When an air-over-oil tool has lost oil, its air piston runs past its normal end of travel and strikes the guide above it. We want something soft between the two.

It sits on the piston's flat top, around a plunger of 9.95 mm diameter that has two flats, 9 mm apart, on its first 7 mm. It must stay there unaided when the piston drops. The guide's underside is a 24 mm hexagon with an 11 mm countersunk mouth. In normal work the gap between piston and guide never falls below 12.6 mm. The plunger's tip touches the end of its bore when that gap is 0.9 mm, and this must not happen.

The worst push is 2,150 N. Oil mist is present. Quantity: 6,000 a year.

A flat ring of nitrile rubber does this, since nitrile stands oil. It is cut from 3 mm sheet with a steel-rule die, so it has one even thickness and no moulding tool.

The 9.5 mm hole is smaller than the plunger's 9.95 mm rounds, so the ring grips them and stays put. The 20 mm outside lies within the guide's hexagon. At 3 mm thick it leaves 9.6 mm free in normal work and is never touched.

In a strike it can crush by 2.1 mm before the plunger's tip meets the end of its bore. The area under the guide is π/4 × (20² − 11²) = 219 mm², so the worst push gives 9.8 MPa. That is high for rubber, and the crush at full force must be tested.

The model, in FreeCAD:

```python
"""Bumper."""

import FreeCAD as App
import Part
from FreeCAD import Vector

BUMPER_D, BUMPER_HOLE, BUMPER_T = 20, 9.5, 3

inside = BUMPER_HOLE
outside = BUMPER_D
high = BUMPER_T

ring = Part.makeCylinder(outside / 2, high).cut(Part.makeCylinder(inside / 2, high))

result = ring
Part.show(result)
```
